The head of a pool cleaner, 1.1 kg, rests on this part, and all its water, 60 to 100 l/min with 5 mm gravel, comes in through it. From the floor up, the foot's underside is at 10 mm. From there a ramp widens from 113 to 116 mm across at 12.1 mm, and behind that bead, at 12.6 mm, the neck is 113 mm again. A loose soft disc turns above: its hub's underside is at 15 mm, and outside 138 mm diameter it hangs at 11 mm or lower. The disc's inner holes start at 99 mm radius and must not be sucked shut on the floor. The inlet in the foot reaches 27 mm from the centre. Suction may press down with 200 N. Owners pull the part off by hand; it must not mark a vinyl liner. 40,000 a year.

It slides on vinyl and has to snap over a bead by hand, so it is moulded in TPU of 80 Shore A.

Six treads, 10 mm high, reach out to 98 mm radius, just inside the disc's holes, and prop the disc up there. Between them run six straight channels, 30 mm wide and open to their full 10 mm, so nothing wedges on the way in. They meet in a 74 mm mouth that clears the inlet. The treads cover about 14,000 mm², so even 200 N presses on the liner with an average of 0.014 MPa. They are cored from above down to 2.5 mm soles, which avoids thick sections.

A band round the foot's bead carries six hooks, one over each channel, that lap the bead by 1.3 mm. The ramp spreads them on the way up. Band and hooks end at 14.9 mm, just under the disc's hub.

The part in CadQuery (millimetres):

```python
"""Foot pad."""

import math
import cadquery as cq

NECK_LOW = 10
FOOT_BEAD_R = 58
FOOT_BEAD_TOP = 12.6
DISC_LOW = 11
HUB_RISE = 4
PAD_R, MOUTH_R, PAD_SOLE = 98, 37, 2.5  # the treads keep their height out to the disc's inner holes, and hold these open under suction
TREADS, CHANNEL_W = 6, 30  # channels of one width, open up to the foot, so that nothing wedges in them
PAD_BAND, HOOK_ARC, HOOK_R = 4.3, 28, 56.7  # a band round the foot's bead, with a hook over each channel

HUB_LOW = DISC_LOW + HUB_RISE
PAD_TOP = HUB_LOW - 0.1
BAND_R = FOOT_BEAD_R + PAD_BAND
PAD_DRAFT = math.tan(math.radians(2))


def round_pad(feature):
    """A copy at each channel."""
    return cq.Workplane("XY").newObject(
        [
            feature.val().rotate(cq.Vector(0, 0, 0), cq.Vector(0, 0, 1), (k + 0.5) * 360 / TREADS)
            for k in range(TREADS)
        ]
    )


def channels(top, bottom, height):
    """Straight ways from the mouth out, so wide at their top and bottom."""
    section = [(-bottom / 2, 0), (bottom / 2, 0), (top / 2, height), (-top / 2, height)]
    return round_pad(cq.Workplane("YZ").workplane(offset=MOUTH_R - 10).polyline(section).close().extrude(PAD_R))


def tread_pockets():
    """The treads are cored out from above, inside and outside the band."""
    lean, wide = NECK_LOW * PAD_DRAFT, CHANNEL_W + 2 * PAD_SOLE
    profile = cq.Workplane("XZ")
    for inner, outer in ((MOUTH_R + 3, FOOT_BEAD_R - 0.3), (BAND_R + 0.3, PAD_R - PAD_SOLE)):
        profile = profile.polyline(
            [(inner + lean, PAD_SOLE), (outer - lean, PAD_SOLE), (outer, NECK_LOW), (inner, NECK_LOW)]
        ).close()
    return (
        profile.revolve(360, (0, 0, 0), (0, 1, 0))
        .rotate((0, 0, 0), (0, 0, 1), 180 / TREADS)
        .cut(channels(wide, wide + 2 * lean, NECK_LOW))
    )


def make_foot_pad():
    band = [(BAND_R - 0.1, PAD_TOP - 0.5), (BAND_R - 0.6, PAD_TOP), (FOOT_BEAD_R + 0.1, PAD_TOP), (FOOT_BEAD_R, NECK_LOW)]
    hook = (
        cq.Workplane("XZ")
        .polyline(
            [
                (HOOK_R, FOOT_BEAD_TOP),
                (BAND_R - 1.5, FOOT_BEAD_TOP),
                (BAND_R - 1.5, PAD_TOP),
                (HOOK_R + 1, PAD_TOP),
                (HOOK_R, FOOT_BEAD_TOP + 0.5),
            ]
        )
        .close()
        .revolve(HOOK_ARC, (0, 0, 0), (0, 1, 0))
        .rotate((0, 0, 0), (0, 0, 1), -HOOK_ARC / 2)
    )
    return (
        cq.Workplane("XZ")
        .polyline(
            [
                (MOUTH_R + 1, 0),
                (PAD_R - NECK_LOW * PAD_DRAFT, 0),
                (PAD_R, NECK_LOW),
                (BAND_R, NECK_LOW),
                *band,
                (MOUTH_R, NECK_LOW),
            ]
        )
        .close()
        .revolve(360, (0, 0, 0), (0, 1, 0))
        .faces("<Z")
        .edges(cq.selectors.RadiusNthSelector(-1))
        .fillet(0.6)
        .rotate((0, 0, 0), (0, 0, 1), 180 / TREADS)
        .cut(channels(CHANNEL_W, CHANNEL_W + 2 * NECK_LOW * PAD_DRAFT, NECK_LOW))
        .cut(tread_pockets())
        .union(round_pad(hook))
    )


result = make_foot_pad()
```
